Close the top of a router's electronics box against dust and chips. The box is 66 x 136 mm outside, with corners of 3.5 mm radius and walls 2.4 mm thick. Measured from its centre, screw posts for 2.9 mm thread-forming screws stand at 29.5 mm across and 64.5 mm along, in all four corners. One end wall has a notch in its upper edge, 48 mm wide and 12 mm deep. Seven leads enter over the notch's sill, each lying in a groove that leaves it 0.3 mm proud. They have to be held there against a pull, and the notch shut. An eighth lead, 2.4 mm thick, crosses the top edge of one long wall, 44 mm from the centre toward the end without the notch. Its groove also leaves it 0.3 mm proud, and it has to be held too. A fan cools the inside through other openings, so none are needed here. It will be taken off to reach the plugs; 20 a year.

The lid has two jobs, and one tongue does most of the second. A plain plate, 66 x 136 x 2.4 mm, covers the box, with four 3.4 mm holes over the posts. Its flat underside presses the eighth lead into the long wall's groove.

At the notched end a tongue hangs down by 12 mm, right to the sill. It is 47.6 mm wide, so it drops into the 48 mm notch with 0.2 mm a side. As the screws go home it presses the seven leads into their grooves by the 0.3 mm that they stand proud. They are clamped without a single clip, and come free when the lid is lifted. The tongue is 4.8 mm thick: half fills the wall, and half stands behind it.

PETG suits the warm air over the drivers. The lid prints on its top face with the tongue pointing up, so it needs no support.

The part in build123d (millimetres):

```python
"""Controller lid."""

from functools import cache
from build123d import *

PLAY = 0.1  # the tongue has twice this a side in the notch
M3_HOLE = 3.4
BOX_W = 66
BOX_L = 136
BOX_H = 46
BOX_WALL = 2.4
BOX_R = 3.5
LID_T = 2.4
LID_SCREWS = [(u * (BOX_W / 2 - BOX_R), v * (BOX_L / 2 - BOX_R)) for u in (-1, 1) for v in (-1, 1)]
ENTRY_W, ENTRY_SILL = 48, 34


def about(width, middle=0):
    return middle - width / 2, middle + width / 2


def slab(xs, ys, zs, mode=Mode.ADD):
    """A box between two values on each axis."""
    with Locations(tuple(sum(span) / 2 for span in (xs, ys, zs))):
        Box(*(abs(b - a) for a, b in (xs, ys, zs)), mode=mode)


@cache
def make_controller_lid():
    with BuildPart() as lid:
        with BuildSketch():
            RectangleRounded(BOX_W, BOX_L, BOX_R)
            with Locations(*LID_SCREWS):
                Circle(M3_HOLE / 2, mode=Mode.SUBTRACT)
        extrude(amount=LID_T)
        slab(about(ENTRY_W - 4 * PLAY), (BOX_L / 2 - 2 * BOX_WALL, BOX_L / 2), (ENTRY_SILL - BOX_H, 0))  # shuts the box's notch, and grips the leads in their grooves
    return lid.part


result = make_controller_lid()
```
